Inside the main electrical cabinet, a 4 mm steel plate carries all the switchgear. It needs six standoffs from the cabinet's wall, on a grid of 720 by 680; this is the standoff.

The wall is 2 mm sheet and upright. From its inner face to the back of the plate is 23. The plate has a 9 mm hole at each point and is fitted and removed from the front only. Plate and switchgear weigh 55 kg together, so each point carries about 90 N downward, and the whole cabinet rides on a machine that starts and stops all day. No screw may show outside. That makes 180 a year.

I weld a short round boss to the wall, which leaves the outside free of screws. It is turned from 25 mm S235 bar, faced to 23, and tapped M8 right through, so it can't be fitted the wrong way round.

The 25 diameter is for the thin wall more than for the boss. At 90 N and 23 out, the weld sees about 2 Nm, and a wide ring of weld spreads that over the 2 mm sheet. It also gives the plate a flat seat round its 9 mm hole.

An M8 x 16 screw passes the 4 mm plate and grips 12 of thread.

The model, in CadQuery:

```python
"""Mounting boss."""

import cadquery as cq

CABINET_WALL = 2
MOUNTING_Y = 25

# the XZ workplane faces -y, so the boss is extruded backwards to stand along +y
result = (
    cq.Workplane("XZ")
    .circle(25 / 2)
    .circle(8 / 2)
    .extrude(-(MOUNTING_Y - CABINET_WALL))
)
```
